- Houses a two-cell lithium pack that players push into a ball drone and pull out by hand, many times a day.
- Datum: ball centre, z up, nose +y. The pack's axis is at z −39.8; mm.
- Tunnel: 25.6 × 17.6 at y 21, tapering 0.6° a side to its end at y −29.2.
- Cells: 22 × 50 × 13 together, with foam at both ends. Leave at least a tenth of the thickness for swelling.
- Behind them: a protection board, 21.4 × 13 × 1.2, soldered to a snap-in socket. The socket is 12.2 wide with a nose 4 high, centred at z −41, and stands 4 deep inside the end wall. Its barbs spread 0.5 a side.
- Front: closed for good by a cap whose inside ends at y 30.9.
- The wired cells go in from the front. Flame-retardant; indoors; 30,000 a year.

Cells and tunnel leave little between them, so the wall is 0.9 mm, in a flame-retardant PC-ABS that fills it and welds well. The case is a deep cup, 59.8 mm long, drawn along its length with the sprue on the closed end.

A cup that deep needs draft, and the tunnel has 0.6° a side. I give the case the same taper, inside and out. The play is then 0.15 mm all along when the pack is home, and the case comes loose as soon as it moves. At the narrow end of the cells the inside is still 14.6 mm high: 14.6 / 13 leaves 12% for swelling.

The end wall has a window of 12.5 × 4.3 mm at z −41, where the socket's nose snaps through. Two ribs, 4 mm deep, guide the socket in and bear the protection board when the cells press back on it. A small chamfer on the closed end helps it find the tunnel.

The model, in CadQuery:

```python
"""Battery case."""

import math
import cadquery as cq

SHUT_DRAFT, DEEP_DRAFT = 3, 0.6
PLAY, LEAD_IN = 0.15, 0.3
BODY = 42
PACK_Z = -39.8
TUNNEL_W, TUNNEL_H, TUNNEL_END = 25.6, 17.6, -29.2
PACK_WALL, PACK_FRONT = 0.9, 32
CONTACT_Z = -41
SOCKET_W = 12.2
SOCKET_L = 4
SOCKET_NOSE_H = 4
SOCKET_BARB = 0.5


def lean(height, draft):
    return abs(height) * math.tan(math.radians(draft))


def oblong(x0, x1, y0, y1, radius=0):
    plan = cq.Sketch().push([((x0 + x1) / 2, (y0 + y1) / 2)]).rect(abs(x1 - x0), abs(y1 - y0)).reset()
    if radius:
        plan = plan.vertices().fillet(radius).reset()
    return plan


def along_y(plan, wide, narrow, z, draft=DEEP_DRAFT):
    """The plan, full size at y = wide, drawn in by the draft toward y = narrow, with its middle at height z."""
    toward = 1 if narrow > wide else -1
    plane = cq.Plane(origin=(0, wide, z), xDir=(1, 0, 0), normal=(0, toward, 0))
    return cq.Workplane(plane).placeSketch(plan).extrude(abs(narrow - wide), taper=draft)


def tunnel(grow, radius, front, rear):
    """The battery's tapered tunnel, or what lies that far outside or inside it."""
    grow += lean(front - BODY / 2, DEEP_DRAFT)
    return along_y(oblong(-TUNNEL_W / 2 - grow, TUNNEL_W / 2 + grow, -TUNNEL_H / 2 - grow, TUNNEL_H / 2 + grow, radius), front, rear, PACK_Z)


PACK_REAR, CASE_MOUTH = TUNNEL_END + 0.3, PACK_FRONT - 1.1
PROTECTOR_REAR = PACK_REAR + PACK_WALL + SOCKET_L

case = tunnel(-PLAY, 2.4, CASE_MOUTH, PACK_REAR).faces("<Y").edges().chamfer(LEAD_IN)
case = case.cut(tunnel(-PLAY - PACK_WALL, 1.4, CASE_MOUTH, PACK_REAR + PACK_WALL))

# Two ribs guide the socket and bear the protection board; the socket snaps into the window
half_h, rib = TUNNEL_H / 2 - 1.1, SOCKET_W / 2 + SOCKET_BARB + 0.1
for side in (-1, 1):
    case = case.union(along_y(oblong(side * rib, side * (rib + 1), -half_h, half_h), PACK_REAR + PACK_WALL, PROTECTOR_REAR, PACK_Z))
half_w, half_h = SOCKET_W / 2 + 0.15, SOCKET_NOSE_H / 2 + 0.15
case = case.cut(along_y(oblong(-half_w, half_w, -half_h, half_h), PACK_REAR + PACK_WALL, PACK_REAR, CONTACT_Z, SHUT_DRAFT))

result = case
```
